This stub axle joins a free-running wheel to the plastic base of an underwater cleaning robot. Taking the inner face of the base's wall as 0 and outward as positive, the base's plain bearing runs from 0 to 11.4 mm with a bore of 8.4 mm at its mouth and 8.2 mm at its inner end, and the wheel's blind hub bore, 7.92 mm across, runs from 11.7 to 22.4 mm. The load is 85 N at 18.4 mm when the full robot lands on one wheel; the axle must turn with the wheel, must not pull out, can be reached only from above over 5 mm inside the wall, and lies in chlorinated or salted water, at 60,000 a year.

A plain 8 mm pin fills the hub with a slight press and runs in the bearing with water as its lubricant. The load acts 7 mm outside the bearing: 85 x 7 = 595 N mm, or 12 MPa in the pin, so strength doesn't govern. Corrosion does, hence 316.

The pin is 26 mm long, from the bottom of the hub to 3.6 mm inside the wall. There a groove 7 mm across takes a standard E-clip, which can be pushed on from above. The groove ends 0.2 mm short of the wall, so the wheel has little end play. Both ends have a 0.6 mm chamfer to lead them in.

At this volume the blank is cut from wire and sized in one blow, which also forms the chamfers. The groove is rolled, as is a knurl that keeps the outer end from turning in the hub.

The part in CadQuery (millimetres):

```python
"""Wheel pin. A stub axle along z from its inner end: knurled into the wheel, it runs in the base, and a clip in its groove keeps it there.
The knurl, on the outer 10 mm, is not drawn. WHEEL_PIN_X and CLIP_X are measured from the robot's middle; the wall's inner face is at 133.6 there."""

import cadquery as cq

WHEEL_PIN_D = 8
WHEEL_PIN_L = 26
WHEEL_PIN_X = 130
WHEEL_PIN_LEAD = 0.6
CLIP, CLIP_X = (7, 14, 0.9), 132.4  # DIN 6799 7: groove, outside, thickness


def make_ring(inside, outside, height):
    return cq.Workplane("XY").circle(outside / 2).circle(inside / 2).extrude(height)


pin = (
    cq.Workplane("XY")
    .circle(WHEEL_PIN_D / 2)
    .extrude(WHEEL_PIN_L)
    .edges("%CIRCLE")
    .chamfer(WHEEL_PIN_LEAD)
    .cut(make_ring(CLIP[0], WHEEL_PIN_D + 1, CLIP[2] + 0.04).translate((0, 0, CLIP_X - WHEEL_PIN_X)))
)

result = pin
```
